The radio receiver of a spraying drone has two thin wire aerials for 2.4 GHz. They must be held apart above the receiver's housing, so that one still hears when the other is shadowed. The datum is the midpoint between two M3 screws that stand 50 mm apart across the craft; x runs along that line, y to the rear.

1. It lies on a flat metal strip and is held by those two screws.
2. The aerials leave the housing at x -11 and x 11, both at y 21, and must not be covered.
3. Their ends are held at least one wavelength (125 mm) apart and at least 10 mm above the strip.
4. Knock: 20 N down at either end.
5. Room: x from -100 to 60, and 30 mm of height.
6. A compass sits below, so nothing magnetic.
7. Rain and spray. 20 a year.

A wavelength of 125 mm sets the length. The bar carries an upturned ear at each end, and the ears stand 136 mm apart. They rise 23 mm, with slots centred 15 mm above the bar's underside, by which the aerials are tied. Each ear has two slots of 14 x 8 mm, with a 6 mm web between them. A thin wire merely threaded through such a slot is loose and can slip out, which would miss need 3. So a 2.5 mm cable tie of black nylon passes through both slots, round the web, and holds each aerial upright against the web's inner face. These faces are 134 mm apart, which keeps the aerials more than 130 mm apart.

The live part of a 2.4 GHz aerial is its last quarter wave, 31 mm. It must stand wholly above the ear, since metal beside it weakens reception; the tie grips the screened part below it. An aerial is nearly deaf along its own line: pointed out sideways, both would lose a pilot who stands to the craft's side, while upright both hear all round. The tips then reach 54 mm above the strip, beyond the bracket's room, and the air there must be kept free.

The bar is 44 mm wide and its rear edge lies at y 16, which leaves the aerials' exits at y 21 free.

The room is lopsided, and so is the bar: one end reaches 88 mm from the midpoint, 63 mm beyond its screw. A knock of 20 N there gives 1.3 N m at the screw hole and about 47 MPa in 2 mm sheet, well within 5052-H32.

The alloy is not magnetic. The blank is laser-cut, folded twice, tumbled so that no edge chafes the wires, and powder coated.

The part in CadQuery (millimetres):

```python
"""Aerial bracket. A bar whose slotted ears hold the receiver's two aerials apart.
z = 0 is its underside; the midpoint between the two screws lies at x 5, y 6."""

import cadquery as cq

CLEAR = {3: 3.4, 4: 4.5, 5: 5.5}  # clearance holes, by screw size
PLATE = 2
BEND_R = 2
BOX = 292
POD_POSTS = [(x, y) for y in (-36, 36) for x in (-20, 30)]
BAR_X, BAR_W, BAR_EAR, BAR_Y = (-82, 54), 44, 23, -42

x0, x1 = BAR_X
mid = (x0 + x1) / 2

inside = (
    cq.Workplane("XY", origin=(mid, 0, PLATE))
    .box(x1 - x0 - PLATE, BAR_W, BAR_EAR, centered=(True, True, False))
    .edges("|Y and <Z")
    .fillet(BEND_R)
)
slots = (
    cq.Workplane("YZ", origin=(0, 0, BAR_EAR - 8))
    .rarray(BAR_W / 2 - 2, 1, 2, 1)
    .slot2D(14, 8)  # a cable tie through both slots holds an aerial to the web between them
    .extrude(BOX, both=True)
)
screws = (
    cq.Workplane("XY")
    .pushPoints([(x, y - BAR_Y) for x, y in POD_POSTS[:2]])
    .circle(CLEAR[3] / 2)
    .extrude(PLATE)
)

bar = (
    cq.Workplane("XY", origin=(mid, 0, 0))
    .box(x1 - x0 + PLATE, BAR_W, BAR_EAR, centered=(True, True, False))
    .edges("|Y and <Z")
    .fillet(BEND_R + PLATE)
    .cut(inside)
    .edges("|X and >Z")
    .fillet(4)
    .cut(slots)
    .cut(screws)
)

result = bar
```
